- Carries a pump head with its motor above a drip tray. Together they weigh about 3 kg.
- Datum: left side and front of the case, and the top of its floor (mm).
- Pump head: two end plates stand with their undersides 31 above the floor, with M4 threads from below at x 67.8 and 164.2, y 66 and 113.
- Floor: clearance holes for M5 at x 31.5 and 288.5, y 60 and 110, screwed from underneath.
- Tray: 214 wide, centred at x 160, and 12 high. It slides in from the front, lifted by 10.
- Liquid that drips from the pump, around x 116, must reach the tray.
- Damp air with solvent vapour. 200 needed each year.

The tray has to pass underneath, so the part is a bridge: one strip of 3 mm steel, laser-cut, folded four times and zinc-plated.

The legs stand 228 mm apart outside and 222 mm inside, which leaves 4 mm on each side of the tray. The underside is 28 mm above the floor. Screw heads hang 4 mm below that, so the lifted tray, 22 mm high, passes with 2 mm to spare.

With 30 N at mid-span, the moment is 30 × 222/4 = 1,665 N mm. Even with all three drip slots taken out of the 74 mm depth, the stress is 19 MPa.

The slots, 60 × 5 mm, lie below the pump. Feet 22 mm wide turn outward and take press-in M5 nuts, so the bridge is fixed from under the floor without reaching inside. Four 4.5 mm holes hold the end plates.

CAD program (build123d, mm):

```python
"""Pump bracket. A bridge over the drip tray.

X and Y start at the case's left side and front. Z = 0 is the underside of the case's feet, so the top of the floor lies at z = 10.
"""

from build123d import *

WIDTH = 320
FOOT_H = 7
BASE_T = 3
MID = WIDTH / 2
FLOOR = FOOT_H + BASE_T
CLEAR = {3: 3.4, 4: 4.5, 5: 5.5}
CLINCH_HOLE = {3: 4.2, 4: 5.4, 5: 6.4}
CHANNELS = 8
PUMP_X, PUMP_Y, PUMP_Z = 116, 80, FLOOR + 66
CASSETTE_PITCH = 10
BAY = CHANNELS * CASSETTE_PITCH + 0.4
PLATE_T = 16
PLATE_FOOT = 35
PLATE_SCREW_US = (-14, 33)
BRACKET_T, BRACKET_XS, BRACKET_YS, BRACKET_FOOT = 3, (MID - 114, MID + 114), (PUMP_Y - 32, PUMP_Y + 42), 22
BRACKET_TOP = PUMP_Z - PLATE_FOOT
BRACKET_SCREWS = [(x, y) for x in (BRACKET_XS[0] - 14.5, BRACKET_XS[1] + 14.5) for y in (BRACKET_YS[0] + 12, BRACKET_YS[1] - 12)]
DRIP_SLOT, DRIP_PITCH = (60, 5), 20
PLATE_SCREWS = [(PUMP_X + side * (BAY + PLATE_T) / 2, PUMP_Y + u) for side in (-1, 1) for u in PLATE_SCREW_US]


def rounded(corners):
    """A face through corners (x, y) or (x, y, radius)."""
    with BuildSketch() as face:
        Polygon(*[c[:2] for c in corners], align=None)
        for x, y, r in (c for c in corners if len(c) == 3 and c[2]):
            fillet(face.vertices().sort_by_distance((x, y, 0))[0], r)
    return face.sketch


def folded(path, thickness, radius):
    """The section of a sheet that is folded along path; the metal lies on the path's right."""
    points = [Vector(*p) for p in path]
    ways = [(b - a).normalized() for a, b in zip(points, points[1:])]
    near, far = [], []
    for point, a, b in zip(points, ways[:1] + ways, ways + ways[-1:]):
        turn = a.cross(b).Z
        across = point + Vector(a.Y + b.Y, -a.X - b.X) * (thickness / (1 + a.dot(b)))
        radii = (0, 0) if abs(turn) < 1e-9 else (radius, radius + thickness) if turn > 0 else (radius + thickness, radius)
        near.append((point.X, point.Y, radii[0]))
        far.append((across.X, across.Y, radii[1]))
    return rounded(near + far[::-1])


def drill(plane, places, diameter, depth):
    """Flat-bottomed holes into the piece being built, against the plane's normal."""
    with BuildSketch(plane) as holes:
        with Locations(*places):
            Circle(diameter / 2)
    extrude(holes.sketch, amount=-depth, mode=Mode.SUBTRACT)


def hat(front, rear, foot, low, high):
    return [(front - foot, low), (front, low), (front, high), (rear, high), (rear, low), (rear + foot, low)]


BRACKET_PATH = hat(*BRACKET_XS, BRACKET_FOOT, FLOOR + BRACKET_T, BRACKET_TOP)


def drip_slots():
    with BuildSketch() as slots:
        with Locations((PUMP_X, sum(BRACKET_YS) / 2)):
            with GridLocations(0, DRIP_PITCH, 1, 3):
                SlotOverall(*DRIP_SLOT)
    return slots.sketch


with BuildPart() as bracket:
    with BuildSketch(Plane.XZ.offset(-BRACKET_YS[1])):
        add(folded(BRACKET_PATH, BRACKET_T, BRACKET_T))
    extrude(amount=BRACKET_YS[1] - BRACKET_YS[0])
    with BuildSketch(Plane.XY.offset(BRACKET_TOP)):
        add(drip_slots())
    extrude(amount=-BRACKET_T, mode=Mode.SUBTRACT)
    drill(Plane.XY.offset(BRACKET_TOP), PLATE_SCREWS, CLEAR[4], BRACKET_T)
    drill(Plane.XY.offset(FLOOR + BRACKET_T), BRACKET_SCREWS, CLINCH_HOLE[5], BRACKET_T)

result = bracket.part
```
